A robot hand's wrist turns on two short axles, one on each side, which also carry the spring force of its friction brake. Measured outward from the hand's middle plane, the hand's hump ends at 16 mm, an aluminium cheek that turns with the hand runs from 18 to 24 mm and has a 5.97 mm hole, and the forearm's link has a 6 mm bush from 25.1 to 27.6 mm. A washer between 28.5 and 29.5 mm must turn with the hand, three disc springs press on it with 670 N, an M6 × 0.75 nut sits from 31.8 to 34.3 mm, and a cap closes the space at 34.7 mm. Side load is up to 380 N on each axle; 200 a year, indoors.

The axle needs a smooth journal, a thread and something that stops a washer from turning. All of it fits on one turned piece of 303 stainless, which needs no coating.

It is 6 mm in diameter and pressed into the cheek from inside, with 0.03 mm of interference over 6 mm. A head 8 mm across takes the spring force against the cheek. It is only 1 mm thick, which leaves 1 mm to the hump.

From 28.1 mm outward two flats, 4.5 mm apart, key the washer. Springs and nut then stand still, and the nut can't be worked loose by the wrist. The flats run through the thread, yet about 19 mm² of core remains: 670 N / 19 mm² = 35 MPa. The side load gives 380 N × 2.4 mm / 21 mm³ = 43 MPa at the cheek. The end, at 34.5 mm, just clears the cap.

The model, in CadQuery:

```python
"""Pivot stud. Pressed through the cradle's cheek from inside. Its flats turn the keyed washer, so springs and nut never slide."""

import cadquery as cq

PIVOT_D = 6
PIVOT_FLOOR = 27.7
STUD_HEAD = (8, 1)
STUD_END = 34.5
STUD_FLATS = 4.5
LINING_T = 0.8
CRADLE_IN = 18

KEYED_Z = PIVOT_FLOOR + LINING_T
STUD_FLAT_Z = KEYED_Z - LINING_T / 2

stud = (
    cq.Workplane("XY", origin=(0, 0, CRADLE_IN - STUD_HEAD[1]))
    .circle(STUD_HEAD[0] / 2)
    .extrude(STUD_HEAD[1])
    .faces(">Z")
    .workplane()
    .circle(PIVOT_D / 2)
    .extrude(STUD_END - CRADLE_IN)
    .faces(">Z")
    .edges()
    .chamfer(0.5)
)

flats = (
    cq.Workplane("XY", origin=(0, 0, STUD_FLAT_Z))
    .rarray(STUD_FLATS + PIVOT_D, 1, 2, 1)
    .rect(PIVOT_D, PIVOT_D)
    .extrude(STUD_END - STUD_FLAT_Z)
)

result = stud.cut(flats)
```
